This is the fixed guide of a horizontal pneumatic traverse with a 125 mm stroke: two 20 mm rods run through it, 56 mm above and below a cylinder, each in two sealed ball bushings of 32 mm outside diameter and 42 mm length. The cylinder is a 32 mm ISO 15552 type, 47 mm square, with a 30 mm spigot 16 mm long and four M6 threads on a 32.5 mm square, and it pushes with 482 N. From the block's front face and the cylinder's axis, the wall that carries it lies 25 mm to one side and has M6 threads 13 and 110 mm back, 34 mm above and below the axis; the rods carry about 8 kg, up to 184 mm ahead of the front face, and four blocks are needed a year.

Three bores must be parallel, or the rods bind. I therefore make one U-shaped block, milled from solid aluminium, with both bushing bores and the cylinder's pilot cut in one set-up.

It is 120 mm long, which puts the bushings' centres 78 mm apart. The front pair then carries 80 N × (184 + 99) / 78 = 290 N, or 145 N a rod. The body is 156 × 50 mm and leaves 6 mm of metal beyond each bore at the ends and 9 mm at its sides.

The cylinder stands in a 52 mm notch behind a 38 mm web. The web takes its spigot and four M6 screws, with their heads sunk in the front face. Four more M6 screws pass through the full 50 mm into the wall. The bushings are bonded into bores 0.03 mm over size. A grease hole meets each bore in the gap between its two bushings.

CAD program (CadQuery, mm):

```python
"""Traverse block. Its origin lies on the cylinder's axis, in the front face; y points up, and the wall lies at z = -25."""

import cadquery as cq

BOTH = (-1, 1)
CLEAR = {4: 4.5, 5: 5.5, 6: 6.6, 8: 9, 10: 11, 16: 17.5}
COUNTERBORE = {4: (8, 4.5), 5: (10, 5.5), 6: (11, 6.5), 8: (15, 8.5), 10: (18, 10.5)}
LEAD = 0.5
BONDED = 0.03

BLOCK_T, NOTCH_W, SPIGOT_BORE = 50, 52, 30.2
TRAVERSE_L = 120
TRAVERSE_W = 156
TRAVERSE_WEB = 38
TRAVERSE_ROD_D = 20
TRAVERSE_SPAN = 56
TRAVERSE_SCREWS, NIPPLE_X = [(x, y) for x in (-110, -13) for y in (-34, 34)], -70
BUSHING = {20: (32, 42), 16: (26, 36)}  # linear ball bushings: outside, length


def guide_block(length, width, web, rod_d, span):
    """A U-block whose front face is x = 0; a 32 mm cylinder to ISO 15552 stands in the notch."""
    notch = cq.Workplane("YZ", origin=(-web, 0, 0)).rect(NOTCH_W, BLOCK_T).extrude(web - length)
    return (
        cq.Workplane("YZ")
        .rect(width, BLOCK_T)
        .extrude(-length)
        .cut(notch)
        .pushPoints([(s * span, 0) for s in BOTH])
        .hole(BUSHING[rod_d][0] + BONDED)
        .pushPoints([(0, 0)])
        .hole(SPIGOT_BORE)
        .edges("%CIRCLE")
        .chamfer(LEAD)
        .rarray(2 * 16.25, 2 * 16.25, 2, 2)
        .cboreHole(CLEAR[6], *COUNTERBORE[6])
    )


guide = (
    guide_block(TRAVERSE_L, TRAVERSE_W, TRAVERSE_WEB, TRAVERSE_ROD_D, TRAVERSE_SPAN)
    .copyWorkplane(cq.Workplane("XY", origin=(0, 0, BLOCK_T / 2)))
    .pushPoints(TRAVERSE_SCREWS)
    .cboreHole(CLEAR[6], *COUNTERBORE[6])
    .pushPoints([(NIPPLE_X, s * TRAVERSE_SPAN) for s in BOTH])
    .hole(6, 12)
)

result = guide
```
